This rail is both frame and track of a ball screw stage. From its far end, centreline and underside (x, y, z): housings close it at x 0 and 940, each on four M4 screws (y ±35, z 7 and 35) and two 4 mm pins 7 mm deep (y ±37, z 21); one is pulled off with 3,240 N. Its blocks run on 6 mm balls at y ±29.5, z 17 and 29, at 45°, the upper rows holding down; a row takes up to 2.2 kN. A 1 mm wire at y ±33.1 follows each row. Caps reach y ±30.2 and down to z 11, their 5.6 mm tongues run in the raceways out to y ±32.3, and rubber lips wipe the channel and the top at z 42.5. M6 bed screws stand at y ±23, x 70 to 870 every 100; M2.6 switch screws at z 10, x 70 to 870 every 200, both sides. Width limit 95 mm. Paper dust; 1,500 a year.

Only the four ball tracks need to be hard. So I mill a C45 channel, harden the raceways by induction and grind them.

The opening is 61 mm, which clears the caps by 0.3 mm a side. Each raceway is a 6.2 mm arc for the 6 mm balls. Its centre is shifted 0.07 mm inward, and 0.07 mm toward the other row, which puts the contact at 45°. A slot 1.6 mm wide in its bottom runs out to y 34 and leaves the wire 0.4 mm. Behind it 9 mm of wall remains, at a width of 86 mm.

The floor is 10 mm thick. The M6 heads sink into 6.5 mm counterbores, with 3.5 mm of steel under them. The counterbores are chamfered because the rubber lips pass over their edges.

The M4 threads in the ends are 10 mm deep. The pin holes are reamed to 3.98 mm, so that the pins sit tight.

CAD program (build123d, mm):

```python
"""Rail."""

from functools import cache
from math import cos, radians, tan
from build123d import *

RAIL_L, RAIL_W, RAIL_H = 940, 86, 42.5
FLOOR_T, CHANNEL_W, FLOOR_R = 10, 61, 1
SHOULDER_H, SHOULDER_ANGLE = 7, 30
EDGE, SMALL_EDGE = 0.5, 0.3  # edge breaks and lead-in chamfers
AXIS_Z = 28  # screw axis above the base; END_Z, DOWEL_Z and ROW_Z count from this axis
BOLT_FIRST, BOLT_PITCH, BOLT_PAIRS, BOLT_SPAN = 70, 100, 9, 46
BOLT_D, BOLT_SINK_D, BOLT_SINK_DEPTH = 6.6, 11, 6.5  # for ISO 4762 M6
SENSOR_M, SENSOR_DEPTH, SENSOR_PITCH, SENSOR_COUNT, SENSOR_Z = 2.6, 4, 200, 5, 10  # for the optional sensor rail
END_Y, END_Z, END_M, END_DEPTH = 35, (-21, 7), 4, 10  # housing screws in the rail's ends
DOWEL_Y = 37
DOWEL_Z = -7
DOWEL_D = 4
DOWEL_IN = 7
DOWEL_GRIP = 0.02
REAM_STOCK = 0.2
TAPS = {2: (0.4, 1.6), 2.6: (0.45, 2.15), 3: (0.5, 2.5), 4: (0.7, 3.3), 6: (1, 5)}  # pitch and core drill
BALL_D, RACE_D, ROW_Y, ROW_Z = 6, 6.2, 29.5, (1, -11)
CONTACT, PRELOAD = radians(45), 0.002  # nominal contact angle of all balls; squeeze at each contact of a guide ball, set by the grade of ball
RACE_SHIFT = ((RACE_D - BALL_D) / 2 + PRELOAD) * cos(CONTACT)  # each groove lies off its row, across and in height
ROW_MID = sum(ROW_Z) / 2
CHASE_W, CHASE_Y = 1.6, 34  # the wire runs in this groove, in the bottom of the rail's raceway
SIDES = (1, -1)
DOWN = (Align.CENTER, Align.CENTER, Align.MAX)


def both(half):
    """An outline that is symmetric about its upright axis, from its right half."""
    return [*half, *((-y, z) for y, z in reversed(half))]


def facing(x, y, z, way):
    """A place on a face whose normal is way."""
    return Plane((x, y, z), z_dir=way).location


def core_depth(size, depth):
    """How deep the core drill's full diameter goes under a thread of that depth."""
    return depth + 2 * TAPS[size][0]


def drilled(d, depth):
    """A blind hole with a 140 degree point, down from its mouth."""
    with BuildPart() as hole:
        with BuildSketch(Plane.XZ):
            Polygon((0, 0), (0, -depth - d / 2 * tan(radians(20))), (d / 2, -depth), (d / 2, 0), align=None)
        revolve(axis=Axis.Z)
    return hole.part


@cache
def tapped(size, depth):
    """A blind tapped hole with its core hole and chamfer, down from its mouth."""
    with BuildPart() as hole:
        add(drilled(TAPS[size][1], core_depth(size, depth)))
        Cylinder(size / 2, depth, align=DOWN)
        Cone(size / 2, size * 0.55, size * 0.05, align=DOWN)
    return hole.part


def lead_in(d):
    """The chamfer at the mouth of a hole or groove."""
    with BuildPart() as cone:
        Cone(d / 2 - SMALL_EDGE, d / 2 + SMALL_EDGE, 2 * SMALL_EDGE, align=DOWN)
    return cone.part


def reamed(d, depth, grip):
    """A blind dowel hole over its drilled pilot, down from its mouth."""
    with BuildPart() as hole:
        add(drilled(d - REAM_STOCK, depth))
        Cylinder((d - grip) / 2, depth, align=DOWN)
        add(lead_in(d - grip))
    return hole.part


def race_centres(sign):
    """Centres of the four grooves: sign 1 in a block, -1 in the rail."""
    return [(s * (ROW_Y + sign * RACE_SHIFT), z + sign * RACE_SHIFT * (1 if z > ROW_MID else -1)) for s in SIDES for z in ROW_Z]


BOLT_HOLES = [(BOLT_FIRST + i * BOLT_PITCH, s * BOLT_SPAN / 2) for i in range(BOLT_PAIRS) for s in SIDES]
SENSOR_X = [BOLT_FIRST + i * SENSOR_PITCH for i in range(SENSOR_COUNT)]
END_SCREWS = [(s * END_Y, z) for s in SIDES for z in END_Z]
DOWELS = [(s * DOWEL_Y, DOWEL_Z) for s in SIDES]
SHOULDER_W = SHOULDER_H * tan(radians(SHOULDER_ANGLE))

w, c = RAIL_W / 2, CHANNEL_W / 2
with BuildPart() as rail:
    with BuildSketch(Plane.YZ) as section:
        Polygon(*both([(c, FLOOR_T), (c, RAIL_H - EDGE), (c + EDGE, RAIL_H), (w - SHOULDER_W, RAIL_H), (w, RAIL_H - SHOULDER_H), (w, EDGE), (w - EDGE, 0)])[::-1], align=None)
        fillet([v for v in section.vertices() if abs(v.Y - FLOOR_T) < 0.01], FLOOR_R)
        with Locations(*[(y, AXIS_Z + z) for y, z in race_centres(-1)]):
            Circle(RACE_D / 2, mode=Mode.SUBTRACT)
        with Locations(*[(0, AXIS_Z + z) for z in ROW_Z]):
            Rectangle(2 * CHASE_Y, CHASE_W, mode=Mode.SUBTRACT)
    extrude(amount=RAIL_L)
    with Locations(*[(x, y, FLOOR_T) for x, y in BOLT_HOLES]):
        Cylinder(BOLT_D / 2, FLOOR_T, align=DOWN, mode=Mode.SUBTRACT)
        Cylinder(BOLT_SINK_D / 2, BOLT_SINK_DEPTH, align=DOWN, mode=Mode.SUBTRACT)
        add(lead_in(BOLT_SINK_D), mode=Mode.SUBTRACT)  # the end seals pass over this edge
    for x, way in ((0, -1), (RAIL_L, 1)):
        with Locations(*[facing(x, y, AXIS_Z + z, (way, 0, 0)) for y, z in END_SCREWS]):
            add(tapped(END_M, END_DEPTH), mode=Mode.SUBTRACT)
        with Locations(*[facing(x, y, AXIS_Z + z, (way, 0, 0)) for y, z in DOWELS]):
            add(reamed(DOWEL_D, DOWEL_IN, DOWEL_GRIP), mode=Mode.SUBTRACT)
        with Locations(*[facing(x, y, AXIS_Z + z, (way, 0, 0)) for y, z in race_centres(-1)]):
            add(lead_in(RACE_D), mode=Mode.SUBTRACT)
    with Locations(*[facing(x, s * w, SENSOR_Z, (0, s, 0)) for x in SENSOR_X for s in SIDES]):
        add(tapped(SENSOR_M, SENSOR_DEPTH), mode=Mode.SUBTRACT)

result = rail.part
```
